Six of these, evenly spaced, hold the lower edge of a robot's bell-shaped body; that makes 720 a year. Heights are from the floor, radii from the robot's upright axis.

- Base plate: top at 106 mm, edge at radius 255, an M5 thread at radius 243.
- Skirt: moulded in nylon (PA6), which swells as it takes up moisture; it stands on the bracket. An M5 rivet nut sits at radius 279, its flange face at 61 mm, and the screw comes from below.
- Steel hem ring: inner radius 294, from 22 to 60 mm high, to be carried by the brackets.

Skirt and ring weigh about 5 kg together. The drive can push the hem against a table leg with 113 N; as the ring spreads this, count half of it on one bracket. Mopping water reaches the part. The moulded skirt and the ring scatter by some tenths of a millimetre.

One strip can do all three jobs, so I laser-cut it from 3 mm S235, fold it three times and weld it to the ring. Both are then powder coated together against the mop water.

The strip is 30 mm wide. It lies on the base plate, turns down 3.5 mm outside the plate's edge, runs outward as a shelf with its top at 61 mm, and turns down again as a tab to 38 mm. The tab's face stops 0.4 mm short of the ring, for the weld.

Both holes are 6.6 mm wide for M5 screws. That leaves 0.8 mm each way for the scatter of ring and skirt.

It is too little for the skirt's swelling. From dry to room air nylon grows by about 0.6%, which at radius 279 is 1.7 mm, and the steel ring keeps the brackets from following. So a round hole in the shelf would fall 0.9 mm short, even before any scatter. I make this hole a radial slot of 6.6 x 10 mm, which gives 2.5 mm in and out, 1.7 for the swelling and 0.8 for the scatter; its screw is drawn up lightly, with threadlocker, so that the skirt can slide.

For strength I take 57 N at the ring's mid-height, 66 mm below the top flange: 3.8 N m. At the screw hole 23.4 mm of width remain, with a section modulus of 35 mm³, so the stress is about 108 MPa against a yield of 235.

The part in build123d (millimetres):

```python
"""Hem bracket. The origin is on the base plate's top, over its M5 thread: 106 above the floor, at radius 243. x points outward, z up."""

from build123d import *

CLEAR = {3: 3.4, 4: 4.5, 5: 5.5, 6: 6.6}  # ISO 273 clearance holes
RIVNUT_FLANGE = 1
BEND_R = 1  # inside radius of a fold, in thicknesses
BASE_Z = 100
BASE_T = 6
BASE_TOP = BASE_Z + BASE_T
SHEET_T = 2
SKIRT = [(62, 303), (130, 303), (210, 293), (350, 256), (500, 199), (650, 136), (760, 95), (820, 80), (860, 71)]
SKIRT_Z = SKIRT[0][0]
SKIRT_SCREW_R = 279
HEM_D = 592
BRACKET_W = 30
BRACKET_T = 3
BRACKET_HOLE_R = 243
BRACKET_LEG_R = 260
BRACKET_TAB = 24
BRACKET_SLOT_L = 10  # radial: the nylon skirt swells, and its screws move outward


def folded(line, width, thickness=SHEET_T):
    """A bent strip, centred on y, from the corners of its middle line in x and z."""
    with BuildPart() as part:
        with BuildSketch(Plane.XZ):
            with BuildLine():
                FilletPolyline(line, radius=(BEND_R + 0.5) * thickness)
            trace(line_width=thickness)
        extrude(amount=width / 2, both=True)
    return part.part


LEG_X, TAB_X, SHELF_Z = BRACKET_LEG_R - BRACKET_HOLE_R, HEM_D / 2 - SHEET_T - 0.4 - BRACKET_T / 2 - BRACKET_HOLE_R, SKIRT_Z - RIVNUT_FLANGE - BRACKET_T / 2 - BASE_TOP
BRACKET_LINE = [(-12, BRACKET_T / 2), (LEG_X, BRACKET_T / 2), (LEG_X, SHELF_Z), (TAB_X, SHELF_Z), (TAB_X, SKIRT_Z - BRACKET_TAB - BASE_TOP)]

with BuildPart() as part:
    add(folded(BRACKET_LINE, BRACKET_W, BRACKET_T))
    Hole(CLEAR[6] / 2)
    with BuildSketch(Plane.XY.offset(SHELF_Z)):
        with Locations((SKIRT_SCREW_R - BRACKET_HOLE_R, 0)):
            SlotOverall(BRACKET_SLOT_L, CLEAR[6])
    extrude(amount=BRACKET_T, both=True, mode=Mode.SUBTRACT)

result = part.part
```
